This piece hangs a retract unit in a model aircraft: it rests on the airframe and holds a two-part plastic case behind it. Measured from its closed end and centreline, the airframe takes countersunk M3 screws at x 4.5 and 28.5, 14 mm to each side; the case offers 1.6 mm pilots, 5 mm deep, for 2 x 7 mm countersunk screws at x 2.6 (5.5 to each side) and x 27 (8.4 to each side), and 2.15 mm locating holes, right through its 1.2 mm wall into a hollow, at x 11.5, 4 mm to each side. An 11 mm wide hinge block swings out through it from x 14.7 to beyond the open end. A landing pulls the case away with 37 N at x 20.5 and tips it with 1.1 N m. Yearly need: 30,000.

Countersinks, pegs and the opening all lie along one direction, so a plain two-part mould makes the flange in PA6-GF30. The countersinks form in the cavity and the pegs in the core.

It is 33 x 35 mm and 3 mm thick. That leaves 4 mm of each 7 mm screw in the case's pilots. The worst pair of screws carries 37 × 17.9 / 24.4 = 27 N of the direct pull and 1.1 / 0.0244 = 45 N from tipping, so about 36 N a screw.

The notch is 12 mm wide, which clears the hinge block by 0.5 mm on each side. It starts at x 14.5, just short of the block's 14.7, and runs out at the end so that the leg can fold flat. Two 2 mm pegs, 1.5 mm long, locate one in each case half; the flange then ties the halves together across their joint.

The model, in FreeCAD:

```python
"""Flange. The origin is the middle of the face that meets the case, so the closed end is at x = -16.5; the case lies toward -Z.

The constants notch_x, flange_screws and flange_peg count x from the closed end, as the brief does.
"""

import math

import FreeCAD as App
import Part
from FreeCAD import Vector

draft = 1
wall = 1.2
root_r = 0.2
flange_l, flange_w, flange_t, flange_r = 33, 35, 3, 2.5
mount_l, mount_w, mount_d, mount_sink = 24, 28, 3.3, 6.2
notch_x, notch_w = 14.5, 12
flange_screws = [(2.6, 5.5), (27, 8.4)]
flange_screw_d, flange_head_d = 2, 3.8
flange_peg = (11.5, 4)
peg_d = 2


def rounded_rectangle(x0, x1, y0, y1, r, z):
    """A closed wire at height z, with corners of radius r."""
    up = Vector(0, 0, 1)
    return Part.Wire([
        Part.makeLine(Vector(x0 + r, y0, z), Vector(x1 - r, y0, z)),
        Part.makeCircle(r, Vector(x1 - r, y0 + r, z), up, 270, 360),
        Part.makeLine(Vector(x1, y0 + r, z), Vector(x1, y1 - r, z)),
        Part.makeCircle(r, Vector(x1 - r, y1 - r, z), up, 0, 90),
        Part.makeLine(Vector(x1 - r, y1, z), Vector(x0 + r, y1, z)),
        Part.makeCircle(r, Vector(x0 + r, y1 - r, z), up, 90, 180),
        Part.makeLine(Vector(x0, y1 - r, z), Vector(x0, y0 + r, z)),
        Part.makeCircle(r, Vector(x0 + r, y0 + r, z), up, 180, 270),
    ])


def tapered_block(x0, x1, y0, y1, r, high, taper):
    """A rounded block from z = 0 that narrows upward by the taper angle."""
    inset = high * math.tan(math.radians(taper))
    bottom = rounded_rectangle(x0, x1, y0, y1, r, 0)
    top = rounded_rectangle(x0 + inset, x1 - inset, y0 + inset, y1 - inset, r - inset, high)
    return Part.makeLoft([bottom, top], True, True)


def countersunk_hole(x, y, top, r, head_r):
    """The cutter for a through hole with a 90 degree countersink at z = top."""
    sink = head_r - r
    shank = Part.makeCylinder(r, top - sink + 1, Vector(x, y, -1))
    head = Part.makeCone(r, head_r, sink, Vector(x, y, top - sink))
    return shank.fuse(head)


def peg(d, high):
    """A locating peg along +Z with a rounded root and a chamfered tip."""
    r = d / 2
    mid = root_r * math.sqrt(0.5)
    root = Part.Arc(
        Vector(r + root_r, 0, 0),
        Vector(r + root_r - mid, 0, root_r - mid),
        Vector(r, 0, root_r),
    ).toShape()
    side = Part.makePolygon([
        Vector(r, 0, root_r),
        Vector(r, 0, high - 0.3),
        Vector(r - 0.3, 0, high),
        Vector(0, 0, high),
        Vector(0, 0, 0),
        Vector(r + root_r, 0, 0),
    ])
    profile = Part.Face(Part.Wire([root] + side.Edges))
    return profile.revolve(Vector(0, 0, 0), Vector(0, 0, 1), 360)


def mounting_plate(thick):
    """The outline and the four airframe holes, countersunk on top."""
    plate = tapered_block(-flange_l / 2, flange_l / 2, -flange_w / 2, flange_w / 2, flange_r, thick, draft)
    holes = [
        countersunk_hole(x, y, thick, mount_d / 2, mount_sink / 2)
        for x in (-mount_l / 2, mount_l / 2)
        for y in (-mount_w / 2, mount_w / 2)
    ]
    return plate.cut(holes)


def make_flange():
    flange = mounting_plate(flange_t)

    notch = tapered_block(notch_x - flange_l / 2, flange_l, -notch_w / 2, notch_w / 2, 2 * root_r, flange_t, -draft)
    flange = flange.cut(notch)

    screws = [
        countersunk_hole(x - flange_l / 2, side * y, flange_t, flange_screw_d / 2 + 0.1, flange_head_d / 2)
        for x, y in flange_screws
        for side in (-1, 1)
    ]
    flange = flange.cut(screws)

    down = peg(peg_d, wall + 0.3).rotated(Vector(0, 0, 0), Vector(1, 0, 0), 180)
    pegs = [
        down.translated(Vector(flange_peg[0] - flange_l / 2, side * flange_peg[1], 0))
        for side in (-1, 1)
    ]
    return flange.fuse(pegs).removeSplitter()


result = make_flange()
Part.show(result)
```
